The pedestal of a take-out robot is a welded steel arm that reaches forward from a foot plate, and this piece closes its front and underside between two 8 mm side plates whose inner faces are 92 mm apart; 300 are needed a year. Measured forward and up from a datum on the foot's top face, the side plates' front edge stands at 146 mm up to a height of 86, slopes to 610 forward at 180 high, then rises to the underside of the top flange at 257; the foot reaches 155 forward, and a window in each side, 396 to 492 forward and 183 to 218 high, must stay open. With the robot's arms fully out, the pedestal is twisted by about 650 N m at rest and up to 2,000 N m in an emergency stop.

The piece has to turn two side plates into a closed box, because open plates resist twist poorly. I use 5 mm S235, which welds to the sides, laser-cut as one 92 mm wide strip and folded twice with a 6 mm inside radius. One folded strip saves two cross seams.

It rises 128 mm forward of the datum to 100 high, slopes to 582 forward at 192 high, and rises again to the flange. That follows the side plates' edge about 17 to 28 mm inside it, which leaves a corner for an outside fillet weld. The slope passes 4 mm or more under the windows.

The box is shallowest at the front, about 68 x 100 mm between wall middles. Even if the whole twist passed there, shear would be 2,000,000 / (2 x 6,800 x 5) = 29 MPa.

The model, in OpenSCAD:

```openscad
// Pedestal front web.

$fn = 96;

PEDESTAL_H = 257;
PEDESTAL_HALF = 54;
SIDE_T = 8;
WEB_T = 5;
PEDESTAL_WEB = [[-128, 0], [-128, 100], [-582, 192], [-582, PEDESTAL_H]];  // (y, z)

radius = 6;  // inside the bends
width = 2 * (PEDESTAL_HALF - SIDE_T);

// Both bends turn by the angle between the upright panels and the sloping one.
slope = PEDESTAL_WEB[1] - PEDESTAL_WEB[2];
angle = 90 - atan2(-slope[1], slope[0]);
lower = PEDESTAL_WEB[1] + [-radius, -radius * tan(angle / 2)];
upper = PEDESTAL_WEB[2] + (radius + WEB_T) * [1, tan(angle / 2)];

function arc(centre, r, from, to) =
    let (steps = ceil($fn * abs(to - from) / 360))
    [for (i = [0:steps])
        let (a = from + (to - from) * i / steps)
        centre + r * [cos(a), sin(a)]];

// Sheet metal that follows the line, with the metal on its +y side.
module section() {
    polygon(concat(
        [PEDESTAL_WEB[0]],
        arc(lower, radius, 0, angle),
        arc(upper, radius + WEB_T, 180 + angle, 180),
        [PEDESTAL_WEB[3], PEDESTAL_WEB[3] + [WEB_T, 0]],
        arc(upper, radius, 180, 180 + angle),
        arc(lower, radius + WEB_T, angle, 0),
        [PEDESTAL_WEB[0] + [WEB_T, 0]]
    ));
}

rotate([90, 0, 90])
    linear_extrude(width, center = true)
        section();
```
